Small gear wanted: it sits on a toy drone's motor shaft and drives the rotor 6:1.

The shaft is 1 mm in diameter and sticks out 5 mm. Take its free end as z = 0, with z toward the motor. The mating gear is nylon with 54 teeth, module 0.4, 20 degrees, no profile shift, 22.4 mm outside, at a centre distance of 12.8 mm. Its teeth lie between z = 1.1 and 3.6, end play included. A cover is at z = -1 and the motor's mount at z = 4. The motor goes in with your gear already on it, through a 5.6 mm hole in that mount.

Full speed is 35,400 rpm. The motor is limited to 2.2 mN m, and the joint must hold that when warm. There is room for no screw or key. 400,000 a year.

The ratio gives 9 teeth. So few would be thin at the root, so I shift the profile by 0.4 module, which thickens them and suits the 12.8 mm centres. The outside diameter would become 4.72 mm, with tips only 0.06 mm wide; I trim it to 4.64 mm, which leaves them 0.13 mm and passes the mount's hole. At 2.2 mN m a tooth carries about 2.2/1.8 = 1.2 N.

Acetal runs well on nylon without grease and is moulded to shape, which at this number beats cutting brass.

The joint is a press fit. The bore is 0.95 mm, ±0.03 mm, over 2.4 mm of length, so it grips the 1 mm shaft at either limit. I expect it to hold 3.3 mN m warm; that needs a test. Above that land the bore opens to 1.01 mm with a lead-in, so the pinion starts straight.

The bore is blind, with a floor of 0.6 mm. Pushed home, the shaft's end sets the height. The teeth then span z = -0.6 to 3.9 and cover the gear's whole face.

The part in build123d (millimetres):

```python
"""Pinion. The motor's shaft ends on the floor of its bore. Here z counts from the pinion's closed end, so the brief's z = 0 lies at 0.6"""

import math
from build123d import *

MODULE = 0.4
PINION_TEETH = 9
PINION_SHIFT = 0.4
THINNING = 0.03
MOTOR_SHAFT_D = 1
PINION_L, PINION_OD, PINION_FLOOR = 4.5, 4.64, 0.6
PINION_BORE = 0.95
PINION_GRIP = 2.4


def outline(points, plane=Plane.XZ):
    with BuildSketch(plane) as sketch:
        with BuildLine():
            Polyline(points, close=True)
        make_face()
    return sketch.sketch


def toothed(teeth, shift, outside, z=0):
    """Involute teeth of 20 degrees, the first along +x."""
    pitch, angle = MODULE * teeth / 2, math.radians(20)
    base, root = pitch * math.cos(angle), pitch - MODULE * (1.25 - shift)
    thickness = MODULE * (math.pi / 2 + 2 * shift * math.tan(angle)) - THINNING

    def flank(r, side):
        roll = math.acos(min(base / r, 1))
        turn = thickness / (2 * pitch) + math.tan(angle) - angle - math.tan(roll) + roll
        return r * math.cos(turn), side * r * math.sin(turn)

    start = max(base, root)
    radii = [start, (start + outside / 2) / 2, outside / 2]
    with BuildSketch() as tooth:
        with BuildLine():
            for side in (1, -1):
                ThreePointArc(*(flank(r, side) for r in radii))
            Line(flank(radii[2], 1), flank(radii[2], -1))
            Polyline(flank(start, 1), flank(root - 0.2, 1), flank(root - 0.2, -1), flank(start, -1))
        make_face()
    with BuildSketch(Plane.XY.offset(z)) as wheel:
        Circle(root)
        with PolarLocations(0, teeth):
            add(tooth.sketch)
    return wheel.sketch


land, guide = PINION_FLOOR + PINION_GRIP, MOTOR_SHAFT_D / 2 + 0.005
with BuildPart() as pinion:
    extrude(toothed(PINION_TEETH, PINION_SHIFT, PINION_OD), PINION_L)
    revolve(outline([(0, PINION_FLOOR), (PINION_BORE / 2, PINION_FLOOR), (PINION_BORE / 2, land), (guide, land + 0.1), (guide, PINION_L - 0.3), (guide + 0.3, PINION_L), (0, PINION_L)]), Axis.Z, mode=Mode.SUBTRACT)

result = pinion.part
```
